This cross-frame closes the rear of a drone's cargo bay and ties body to wings at x = -73. Room is tight: the cargo box ends at x = -71, and a 25.4 mm spar runs across with its axis at x = -90. Heights are from the ground. The skins' inside lies at z = 189 on the centre line, and from 249 to 285 at y = ±377, where blocks for the booms begin. Two 12.7 mm angle rails end here, with their corners at y = ±58, z = 224.5; each brings 13 N at 4 g. A 3 mm deck with its top at z = 225 has 16 mm tabs at y = ±32. Lengthwise plates, 3 mm thick, cross at y = ±80 above z = 275, and at y = ±240 with mid-height at z = 265. Power leads of 6.5 mm pass at y = ±12, z = 209. Sixty a year.

Between box and spar there are only 6.3 mm, so the frame must be a thin flat plate. Birch plywood 3 mm thick leaves 0.5 mm to the box and 2.8 mm to the spar. The laser cuts outline and joints in one go.

It runs in one piece from boom block to boom block, 754 mm. The middle is open above z = 275, where the inner pair of lengthwise plates rests. At y = ±240 a slot from mid-height to the upper edge makes a half lap with each outer plate. Slots for the deck's tabs and square openings for the rails locate those parts with 0.08 mm for glue on each side.

A 40 × 13 mm hole passes the power leads, and there is another of 72 × 28 mm above it. Eight windows lighten the wings, with 8 mm left along the skins, but only 6 mm near y = ±140, where the skins curve in toward the innermost pair's straight edges.

CAD program (CadQuery, mm):

```python
"""Main frame, drawn flat: x is the brief's y, y is the height over the ground, and z = 0 is the plate's middle, at the brief's x = -73."""

import math
import cadquery as cq

PLY = 3
BOND = 0.08  # glue line
TALL = 450  # a cut that passes through the whole airframe
UPPER, LOWER = 1, -1
BOOM_Y = 390
LEADING_X, LEADING_SWEEP = 94, 29  # at the boom
THICKNESS = 0.12  # of the chord, inside the skins
WING = [  # y, trailing edge's x and z, incidence
    (0, -310, 244, 4), (60, -298, 245, 4), (100, -274, 248, 4), (145, -257, 250, 4), (200, -251, 251, 4), (280, -253, 251, 4),
    (360, -260, 251, 4), (425, -274, 251, 3.8), (624, -327, 257, 3.1), (823, -380, 263, 2.4), (1022, -433, 269, 1.7)]
POD = [  # x, height of the middle, half height, half width
    (-390, 225, 0, 0), (-362, 227, 32, 32), (-315, 233, 44, 45), (-250, 242, 55, 61), (-150, 255, 68, 82), (-50, 267, 77, 94),
    (80, 281, 83, 100), (200, 292, 83, 98), (300, 300, 74, 88), (375, 300, 57, 69), (420, 297, 35, 44), (443, 294, 0, 0)]
BLEND = 0.3  # fullness of the fillet between pod and wing
MAIN_FRAME_X = -73
LONGERON_Y, INNER_RIB_Y, LAP_Z = 80, 240, 275
POWER_DECK_Z = 225
TAB_WIDTH, TAB_Y = 16, 32
BOX = (166, 112, 86)
BOX_Z = 226
BOX_PLAY = 0.5
RAIL, RAIL_WALL = 12.7, 1.5


def between(rows, x):
    """The row at x, on curves that pass through the given rows and never overshoot them."""
    k = min(max(sum(row[0] <= x for row in rows) - 1, 0), len(rows) - 2)
    step = rows[k + 1][0] - rows[k][0]
    t, row = (x - rows[k][0]) / step, []
    for i in range(1, len(rows[0])):
        rates = [(rows[j + 1][i] - rows[j][i]) / (rows[j + 1][0] - rows[j][0]) for j in (max(k - 1, 0), k, min(k + 1, len(rows) - 2))]
        p, q = (2 * a * b / (a + b) * step if a * b > 0 else 0 for a, b in zip(rates, rates[1:]))
        a, b = rows[k][i], rows[k + 1][i]
        row.append(a + p * t if t < 0 else b + q * (t - 1) if t > 1 else (1 - t) ** 2 * ((1 + 2 * t) * a + t * p) + t * t * ((3 - 2 * t) * b + (t - 1) * q))
    return row


def spaced(start, end, count):
    """Places from start to end that crowd toward both ends."""
    return [start + (end - start) * (1 - math.cos(math.pi * k / count)) / 2 for k in range(count + 1)]


def foil(u):
    """Half thickness of a NACA four-digit section of thickness 1 at the share u of its chord."""
    return 5 * (0.2969 * math.sqrt(u) - 0.126 * u - 0.3516 * u ** 2 + 0.2843 * u ** 3 - 0.1036 * u ** 4)


def chord(y):
    """Leading and trailing edge's x, the trailing edge's z and the chord's slope."""
    tail, z, incidence = between(WING, abs(y))
    nose = LEADING_X - (math.hypot(y, 8) - BOOM_Y) * math.tan(math.radians(LEADING_SWEEP))
    return nose, tail, z, math.tan(math.radians(incidence))


POD_SQUARES = [(x, z, high ** 2, wide ** 2) for x, z, high, wide in POD]


def airframe(x, y):
    """Middle height and squared half depth of the room inside the skins; the square is negative outside the plan.
    The reflexed wing and the elliptical pod flow into each other by a soft maximum of their squares."""
    nose, tail, z, slope = chord(y)
    length = nose - tail
    u = (nose - x) / length
    if u < 0:
        wing = 2.2 * THICKNESS ** 2 * length * (nose - x) - (x - nose) ** 2 / 2
    elif u > 1:
        wing = -(tail - x) ** 2 / 2
    else:
        wing = (THICKNESS * length * foil(u) * (1 - 0.35 * u * u)) ** 2
    middle, high, wide = between(POD_SQUARES, x)
    pod = high - y * y * (high / wide if wide > 1 else 0.6)
    soft, larger = BLEND * max(high, 0) + 60, max(pod, wing)
    of_pod, of_wing = math.exp((pod - larger) / soft), math.exp((wing - larger) / soft)
    square = larger + soft * math.log(of_pod + of_wing)
    camber = (0.34 - 0.42 * min(max(u, 0), 1)) * math.sqrt(max(square, 0))
    return (of_pod * middle + of_wing * (z + slope * (x - tail) + camber)) / (of_pod + of_wing), square


def middle_z(x, y):
    return airframe(x, y)[0]


def inner_z(x, y, side):
    """Height of the inside of the upper or lower skin."""
    middle, square = airframe(x, y)
    return middle + side * (math.sqrt(max(square, 0)) + BOND / 4)


RAIL_Y = BOX[1] / 2 + BOX_PLAY + RAIL_WALL


def plate_edge(s, side):
    """How far the frame reaches toward the upper or lower skin at s."""
    def reach(face):
        x = MAIN_FRAME_X + face
        ahead = (inner_z(x + 0.1, s, side) - inner_z(x - 0.1, s, side)) / 0.2
        aside = (inner_z(x, s + 0.1, side) - inner_z(x, s - 0.1, side)) / 0.2
        lean = 1 / math.sqrt(1 + ahead ** 2 + aside ** 2)
        return side * inner_z(x, s, side) - BOND / max(lean, 0.2)
    return side * min(reach(PLY / 2), reach(-PLY / 2))


def spline(sketch, points):
    return sketch.spline(points, tangents=[points[1] - points[0], points[-1] - points[-2]],
                         parameters=list(range(len(points))), scale=False)


def plate(start, end):
    """The plate between the skins, from start to end."""
    places = spaced(start, end, max(16, round((end - start) / 7)))
    lower, upper = ([cq.Vector(s, plate_edge(s, side), 0) for s in places] for side in (LOWER, UPPER))
    outline = spline(cq.Workplane("XY"), lower).lineTo(upper[-1].x, upper[-1].y)
    return spline(outline, upper[::-1]).close().extrude(PLY).translate((0, 0, -PLY / 2))


def plate_windows(spans, margin=5):
    """Lightening holes, each between two places along the plate."""
    windows = []
    for span in spans:
        ends = [(s, plate_edge(s, side) - side * margin) for side in (LOWER, UPPER) for s in span[::-side]]
        radius = min(6, 0.4 * min(ends[3][1] - ends[0][1], ends[2][1] - ends[1][1]))
        window = cq.Sketch().polygon([*ends, ends[0]]).vertices().fillet(radius)
        windows.append(cq.Workplane("XY", origin=(0, 0, -PLY)).placeSketch(window).extrude(2 * PLY))
    return windows


def oblong(x0, x1, y0, y1, radius=0):
    hole = cq.Workplane("XY", origin=((x0 + x1) / 2, (y0 + y1) / 2, 0)).box(abs(x1 - x0), abs(y1 - y0), 2 * PLY)
    return hole.edges("|Z").fillet(radius) if radius else hole


def lap(s, z, side, width=PLY + 2 * BOND):
    """Half of a cross lap: a slot from z to the upper or lower edge."""
    return oblong(s - width / 2, s + width / 2, z, z + side * 120)


def tab_slots(top):
    return [oblong(y - TAB_WIDTH / 2 - BOND, y + TAB_WIDTH / 2 + BOND, top - PLY - BOND, top + BOND) for y in (TAB_Y, -TAB_Y)]


def bay_cuts(x):
    """What the two frames of the cargo bay share: the open top, and the slots for longerons, inner ribs and rails."""
    edge, floor = LONGERON_Y + PLY / 2 + BOND, BOX_Z - RAIL_WALL - BOND
    return [oblong(-edge, edge, LAP_Z, TALL),
            *[lap(side * INNER_RIB_Y, round(middle_z(x, INNER_RIB_Y)), UPPER) for side in (1, -1)],
            *[oblong(side * (RAIL_Y + BOND), side * (RAIL_Y - RAIL - BOND), floor, floor + RAIL + 2 * BOND) for side in (1, -1)]]


def symmetric(spans):
    return [*spans, *[(-b, -a) for a, b in spans]]


end = BOOM_Y - 13 - BOND

result = plate(-end, end)
for hole in [*bay_cuts(MAIN_FRAME_X), *tab_slots(POWER_DECK_Z), oblong(-20, 20, 202, 215, 5), oblong(-36, 36, 236, 264, 8),
             *plate_windows(symmetric([(120, 170), (178, 228), (252, 305), (313, 365)]), 8)]:
    result = result.cut(hole)
```
